An idler wheel for the tracks of an amphibious crawler; it guides the track and carries the machine. Sixteen are needed a year.

Along the axle, distances run outward from the axle's seat:

- a collar ends at 1.5 mm, and a retaining cap begins at 9.4 mm
- the track's middle lies at 5.5 mm.

The wheel runs on a bought flanged plain bush: 4 mm bore, 5.5 mm outside, 6 mm long with its flange. The flange is 9.5 mm across, 0.75 mm thick and faces the collar. The axle is 3.95 mm across and the cap 6 mm.

The road wheels' axles stand 19 mm above the ground. The track takes 4 mm of that. It is 16 mm wide and has a row of guide horns in its middle, 1.6 mm wide and 1.5 mm high.

The worst load is 110 N, on the rear wheel. Silt must not pack inside it.

The axle height less the track gives a 15 mm radius, so the wheel is 30 mm across. I make the tread 10 mm wide, centred on the track, with a groove 2.4 mm wide and 2 mm deep. That leaves the horns 0.4 mm on each side and 0.5 mm below.

It is sintered PA12. The bush's seat is then milled, because a printed hole is not true enough for a press fit. The bush spreads 110 N over 4 x 6 mm, or 4.6 MPa.

A 2.5 mm web joins rim and hub, dished on both faces. Three 3.2 mm holes let water and silt through.

The hub is set back on the inner side, so the bush's flange runs 0.2 mm from the collar. On the outer side it ends 0.4 mm short of the cap. A 4.4 mm hole there clears the axle but is too small for the cap to pass.

CAD program (CadQuery, mm):

```python
"""Wheel. z points outward along the axle; z = 0 is the wheel's inner face, 0.5 mm outward from the axle's seat."""

import cadquery as cq

PLAY = 0.2  # between the bush's end and the floor of its seat
LEAD_IN = 0.3
WHEEL_W = 10
WHEEL_R = 15
GUIDE_R, GUIDE_W = 13, 2.4  # groove for the track's guide horns
WHEEL_DISH_R, WHEEL_WEB, WHEEL_HUB_R, WHEEL_HUB_TOP = 11.7, (3.3, 5.8), 5, 8.5
WHEEL_HOLE_D, WHEEL_HOLE_R = 3.2, 7.6
BUSH_BORE, BUSH_OUTSIDE, BUSH_LENGTH, BUSH_FLANGE_T = 4, 5.5, 6, 0.75
WHEEL_BUSH_Z = 1.95  # the bush's seat, from the wheel's inner face
WHEEL_SEAT_L = BUSH_LENGTH - BUSH_FLANGE_T + PLAY


def tread(back):
    """The rim's outline from the inner face to the outer edge of the groove for the guide horns."""
    near, far = (WHEEL_W - GUIDE_W) / 2, (WHEEL_W + GUIDE_W) / 2
    return [(WHEEL_R - 0.5, back), (WHEEL_R, back + 0.5), (WHEEL_R, near), (GUIDE_R, near), (GUIDE_R, far), (WHEEL_R, far)]


def seat_bore(r, bore_r):
    """The outline of a bore that takes a bush, with its lead-in, from the hub's top down to the seat's mouth."""
    floor = WHEEL_BUSH_Z + WHEEL_SEAT_L
    return [(bore_r, WHEEL_HUB_TOP), (bore_r, floor), (r, floor), (r, WHEEL_BUSH_Z + LEAD_IN), (r + LEAD_IN, WHEEL_BUSH_Z)]


low, high = WHEEL_WEB
wheel = (
    cq.Workplane("XZ")
    .polyline([(WHEEL_HUB_R, WHEEL_BUSH_Z), (WHEEL_HUB_R, low), (WHEEL_DISH_R - 0.5, low), (WHEEL_DISH_R, 0), *tread(0), (WHEEL_R, WHEEL_W - 1), (WHEEL_R - 1, WHEEL_W),
               (WHEEL_DISH_R + 0.5, WHEEL_W), (WHEEL_DISH_R - 0.5, high), (WHEEL_HUB_R + 0.5, high), (WHEEL_HUB_R - 0.8, high + 1), (WHEEL_HUB_R - 1, WHEEL_HUB_TOP),
               *seat_bore(BUSH_OUTSIDE / 2, (BUSH_BORE + 0.4) / 2)])
    .close()
    .revolve(360, (0, 0, 0), (0, 1, 0))
    .copyWorkplane(cq.Workplane("XY"))
    .polarArray(WHEEL_HOLE_R, 0, 360, 3)
    .circle(WHEEL_HOLE_D / 2)
    .cutBlind(WHEEL_W)
)

result = wheel
```
